This part closes either end of a telescopic fork's middle stage and ends its travel; 200 a year, one design for both ends, turned over.

Datum: stage centre, y across, z up.

- Beams: y ±72 to ±94.2, z ±28.6, with M4 threads at (±76.5, ±12).
- Roller tracks in the beams' outer sides, at z ±13, 16.2 mm clear, open beyond y ±82.7. Steel strips 2 mm thick line them above and below, bevelled by 1 mm at their ends. The part must keep the strips from creeping out and let 16 mm rollers in.
- Plates above and below, at z ±31.9, carry 14 mm buffers, 12 mm high, at y 30 and 50. At one end: below, hit the one at 30 and pass 50; above, the reverse. At the other end, below and above change places.
- Racks, gears and a switch, all between y -56 and 5, leave z ±14 free there.

The drive can push into a buffer with 1,470 N.

Driven into a buffer, this plate bends between the beams. At the 28 mm high middle, beside the lower lug, the moment is about 44 N m. On 6.35 mm plate that is 232 MPa. 6061-T6 yields near 276 MPa, so I choose 7075-T6, at about twice the stress.

The outline is laser cut. Two lugs, 18 mm wide, reach to z ±28.9, one down at y 30 and one up at y 50. Each overlaps its buffer by 9 mm, stays 3 mm off the plate, and passes the neighbouring buffer with 4 mm to spare. Turned over, the same part serves the other end.

Over the beams, openings 18.4 mm high let the rollers in. They end 0.1 mm beyond the strips' bevels, so the fingers between them still cover 0.9 mm of each strip and shut it in. Four 4.5 mm holes take the screws.

The part in build123d (millimetres):

```python
"""Fork end. Closes the middle stage; its fingers shut the tracks' strips in. Its lugs meet one buffer of the plate below and one of the plate above, and pass the others. x here is the brief's y, and y its z; z = 0 is the middle of the thickness."""

from build123d import *

THIN = 4.76
STOUT = 6.35
CLEAR = {3: 3.4, 4: 4.5, 5: 5.5, 6: 6.6, 8: 9}
BUFFER = (14, 12)
FORK_Z = 314
FORK_MODULE = 2
DOUBLER_TEETH = 18
RACK = (9.525, 15.875)
DOUBLER_R = FORK_MODULE * DOUBLER_TEETH / 2
BUFFER_LANES = (30, 50)
FORK_FLOOR = FORK_Z + THIN
FORK_AXIS = FORK_FLOOR + RACK[1] - FORK_MODULE + DOUBLER_R
BEAM_Y, BEAM, TRACK_GAP, GROOVE_OFF = 72, (22.225, 57.15), 16.2, 13
STRIP_BEVEL = (8, 1)
RIB_WAIST, RIB_END, RIB_WAIST_Y, END_Y, END_SCREW = 14, 19, 56, 81.5, (76.5, 12)


def corners(across, along):
    return [(sx * across / 2, sy * along / 2) for sx in (-1, 1) for sy in (-1, 1)]


BOTH = (-1, 1)

lug = FORK_AXIS - FORK_FLOOR - 3
with BuildPart() as plate:
    with BuildSketch():
        RectangleRounded(2 * END_Y, 2 * RIB_END, 3)
        with GridLocations(0, 2 * (RIB_WAIST + RIB_END), 1, 2):
            RectangleRounded(2 * RIB_WAIST_Y, 2 * RIB_END, 4, mode=Mode.SUBTRACT)
        with Locations([(lane, s * lug / 2) for s, lane in zip(BOTH, BUFFER_LANES)]):
            RectangleRounded(BUFFER[0] + 4, lug, 3)
        with GridLocations(2 * BEAM_Y + BEAM[0], 0, 2, 1):
            RectangleRounded(*BEAM, 1.5)
        with GridLocations(2 * END_Y + BEAM[0], 2 * GROOVE_OFF, 2, 2):  # the rollers' way in
            RectangleRounded(BEAM[0], TRACK_GAP + 2 * STRIP_BEVEL[1] + 0.2, 1, mode=Mode.SUBTRACT)
        with Locations(corners(2 * END_SCREW[0], 2 * END_SCREW[1])):
            Circle(CLEAR[4] / 2, mode=Mode.SUBTRACT)
    extrude(amount=STOUT / 2, both=True)

result = plate.part
```
